First gear of a servo's train, on the motor's shaft. Heights are from the motor's front face.
- Shaft: 1.5 mm across, ending at 3.0 mm. A fixed pilot surrounds it up to 0.8 mm.
- The motor is closed, so nothing can support the shaft's far end during fitting.
- Mating wheel: 48 teeth, module 0.3, 20° pressure angle, profile shift −0.45, centre distance 8.55 mm. Its face lies from 1.6 to 2.6 mm and is hard anodised aluminium. Its teeth are hobbed 0.08 mm thin, which gives the whole backlash and room for the anodising.
- Room: a bore of 4.55 mm round the shaft, closed at 3.25 mm.
- Duty: 10 mN·m at stall, up to 23,700 rpm, greased, both directions.
- We need 50,000 a year.

The centre distance and module give 57 teeth in all, so nine are left for this pinion. With so few, plain teeth would be undercut, and their 1.95 mm root circle would leave only 0.2 mm over the bore. A profile shift of +0.45 matches the wheel, removes nearly all the undercut and leaves 0.35 mm.

A press fit would push on the motor's unsupported shaft. The bore is therefore 1.52 mm, with 0.01 mm all round for retaining compound. Over 2 mm of length, 10 mN·m shears the bond with about 1.4 MPa, which is little.

The tooth force is only 0.010 / 0.00135 = 7.4 N, so brass is strong enough, and it turns and hobs quickly from bar. At 2 mm long, the pinion covers the wheel's face with room at both ends and stays 0.2 mm off the pilot.

CAD program (CadQuery, mm):

```python
"""Motor pinion. Its z = 0 is the end toward the motor, 1 mm from the motor's front face; z runs to the shaft's end."""

from math import acos, atan2, cos, pi, radians, sin, tan
import cadquery as cq

# Involute spur teeth; thinning is this gear's share of the backlash.
module = 0.3
count = 9
shift = 0.45
thinning = 0
pressure = 20

pitch_d = module * count
tip_d = round(module * (count + 2 + 2 * shift), 3)
root_d = module * (count - 2.5 + 2 * shift)

BOND_GAP = 0.02
MOTOR_PINION_L = 2
PINION_EDGE = 0.1
MOTOR_SHAFT_D = 1.5
bore = MOTOR_SHAFT_D + BOND_GAP


def flank(outer_d, points):
    """Points up one flank of the tooth that stands on +x, from the base circle."""
    alpha = radians(pressure)
    base_d = pitch_d * cos(alpha)
    half = (module * (pi / 2 + 2 * shift * tan(alpha)) - thinning) / pitch_d + tan(alpha) - alpha
    found = []
    for k in range(points):
        d = base_d + (outer_d - base_d) * k / (points - 1)
        roll = acos(min(base_d / d, 1))
        angle = half - tan(roll) + roll
        found.append((d / 2 * cos(angle), -d / 2 * sin(angle)))
    return found


def toothed(length):
    """A gear's body, with a tooth on +x and the hob's fillets at its roots."""
    up = flank(tip_d, 3)
    down = [(x, -y) for x, y in reversed(up)]
    foot_r = root_d / 2 - module / 100
    foot_angle = atan2(up[0][1], up[0][0]) - 0.7 * module / root_d
    foot = (foot_r * cos(foot_angle), foot_r * sin(foot_angle))
    tooth = (
        cq.Workplane("XY")
        .moveTo(root_d / 2 - module, 0)
        .lineTo(*foot)
        .radiusArc(up[0], 0.6 * module)
        .threePointArc(up[1], up[2])
        .threePointArc((tip_d / 2, 0), down[0])
        .threePointArc(down[1], down[2])
        .radiusArc((foot[0], -foot[1]), 0.6 * module)
        .close()
        .extrude(length)
    )
    body = cq.Workplane("XY").circle(root_d / 2).extrude(length)
    for i in range(count):
        body = body.union(tooth.rotate((0, 0, 0), (0, 0, 1), 360 * i / count))
    return body


# The turned blank, bored for the shaft, with all its edges broken
blank = (
    cq.Workplane("XY")
    .circle(tip_d / 2 + 0.01 * module)
    .circle(bore / 2)
    .extrude(MOTOR_PINION_L)
    .faces("|Z")
    .edges()
    .chamfer(PINION_EDGE)
)

result = toothed(MOTOR_PINION_L).intersect(blank)
```
